Inside a turntable, a motor drive board switches at high frequency a short way from wires that carry a few millivolts of music. The board needs an earthed cover over its middle.

Datum: centre of the board's top face, z up, in mm.

- Board: 80 in x, 60 in y.
- Cover at least |x| < 18 over the board's whole depth.
- Two earthed metal standoffs with M3 threads end at (0, ±35, 10.4).
- Plugs, a switch and the board's own screws lie beyond |x| = 22 and must stay accessible.
- The deck's underside is at z = 16.4; allow for screw heads.
- Wires and air must be able to pass along the board's surface.
- No load but its own weight. Dry, indoors.
- 400 a year.

An earthed cover needs bare metal under its screws, and it should not rust. Stainless steel 304 does both without a coating. The sheet is 0.8 mm, laser-cut, folded on a brake and tumbled to take off the burrs.

The shape is a shallow channel, 40 mm wide and 80 mm long. It covers 38 mm between its skirts and stays inside the 22 mm limit on each side. The length carries it 10 mm past the board at both ends, so its two 3.4 mm holes reach the standoffs without using board area.

The skirts close the long sides and stiffen the sheet. They are 8 mm high over all and end 3.2 mm above the board, which leaves the gap for wires and air. The top face is at z = 11.2, so a low screw head still clears the deck by about 3.5 mm.

The part in OpenSCAD (millimetres):

```openscad
// Shield. Its z = 0 is the underside of the flat top, which rests on the standoffs at the brief's z = 10.4.

$fn = 96;

M3_HOLE = 3.4;  // clearance, ISO 273
BEND_R = 1.5;
SHIELD_T = 0.8;
SHIELD_W = 40;
SHIELD_L = 80;
SHIELD_SKIRT = 8;
SHIELD_SCREW_Y = 35;

eps = 0.01;

// A profile standing on the skirt's lower edge, its top corners rounded.
// "below" extends it past that edge.
module bent_profile(width, height, radius, below = 0) {
    translate([0, SHIELD_T - SHIELD_SKIRT])
        hull() {
            translate([-width / 2, -below])
                square([width, height - radius + below]);
            for (side = [-1, 1])
                translate([side * (width / 2 - radius), height - radius])
                    circle(r = radius);
        }
}

module shield() {
    difference() {
        rotate([90, 0, 0])
            linear_extrude(height = SHIELD_L, center = true)
                difference() {
                    bent_profile(SHIELD_W, SHIELD_SKIRT, BEND_R + SHIELD_T);
                    bent_profile(SHIELD_W - 2 * SHIELD_T, SHIELD_SKIRT - SHIELD_T, BEND_R, below = eps);
                }

        for (y = [-SHIELD_SCREW_Y, SHIELD_SCREW_Y])
            translate([0, y, -eps])
                cylinder(d = M3_HOLE, h = SHIELD_T + 2 * eps);
    }
}

shield();
```
